A robot's wrist swings ±120° in a fork. A reducer holds one side. Your part is the pivot on the other, and three leads pass through it.

Datum: the wrist's side face, z outward along the swing axis. The wrist has a Ø42 bore there, and four M3 threads, 13 deep, evenly spaced on Ø48, the first at 45°. The bore may lie slightly off the reducer's axis.

A bearing, 55 bore and 9 wide, sits in the fork from z = 3 to 12, with its outer ring pressed in. The pivot has to go in from outside, once the wrist is between the cheeks. The leads are gripped by a rubber bush, Ø24.4 outside when free and 6 long, which must be squeezed by 0.4 mm in its seat. The radial load reaches 540 N, in either direction. Needed: 200 a year.

Since the wrist's bore may be off the axis, the bearing has to place this pivot. Its spigot therefore has 0.3 mm of play in the Ø42 bore. The journal is Ø54.98, so it slides into the bearing and centres itself before the screws are tightened.

Friction then carries the load. Four M3 screws at about 2 kN and a friction of 0.15 hold 1.2 kN, against 540 N.

The pivot goes in from outside, so its Ø58 collar is at the outer end. It stands 0.5 mm clear of the inner ring and keeps it from wandering off. A Ø24 bore runs right through and squeezes the Ø24.4 bush by that 0.4 mm, rounded where the leads enter the wrist.

Only 1.8 mm of metal remains between the screw holes and the journal, so I use 7075-T6, which is stronger than the common bar. It is turned on both sides and drilled.

The model, in OpenSCAD:

```openscad
// Trunnion.

$fn = 180;

BEVEL = 0.5;
SLIDING = 0.02;
CLEAR_M3 = 3.4;
J5_BEARING = [55, 72, 9];
WRIST_BORE = 42;
TRUNNION_BORE = 24;
TRUNNION_LENGTH = 14;
TRUNNION_SCREWS = 48;
TRUNNION_PLAY = 0.3;  // its bearing centres it before its screws are tightened

J5_JOURNAL = (J5_BEARING[0] - SLIDING) / 2;
SPIGOT = (WRIST_BORE - TRUNNION_PLAY) / 2;
SPIGOT_LENGTH = 4;
FLANGE = J5_JOURNAL + 1.5;
FLANGE_THICKNESS = 1.5;
BORE_ROUNDING = 2;
eps = 0.01;

function arc(centre, r, from, to, steps = 24) =
    [for (k = [0 : steps]) let (a = from + (to - from) * k / steps)
        centre + r * [cos(a), sin(a)]];

module profile() {
    bore = TRUNNION_BORE / 2;
    polygon(concat(
        arc([bore + BORE_ROUNDING, BORE_ROUNDING - SPIGOT_LENGTH], BORE_ROUNDING, 180, 270),
        [
            [SPIGOT - BEVEL, -SPIGOT_LENGTH],
            [SPIGOT, BEVEL - SPIGOT_LENGTH],
            [SPIGOT, 0],
            [J5_JOURNAL - BEVEL, 0],
            [J5_JOURNAL, BEVEL],
            [J5_JOURNAL, TRUNNION_LENGTH - FLANGE_THICKNESS],
            [FLANGE, TRUNNION_LENGTH - FLANGE_THICKNESS],
            [FLANGE, TRUNNION_LENGTH - BEVEL],
            [FLANGE - BEVEL, TRUNNION_LENGTH],
            [bore + BEVEL, TRUNNION_LENGTH],
            [bore, TRUNNION_LENGTH - BEVEL]
        ]
    ));
}

module screws() {
    for (angle = [45 : 90 : 315])
        rotate([0, 0, angle])
            translate([TRUNNION_SCREWS / 2, 0, -eps])
                cylinder(d = CLEAR_M3, h = TRUNNION_LENGTH + 2 * eps);
}

difference() {
    rotate_extrude() profile();
    screws();
}
```
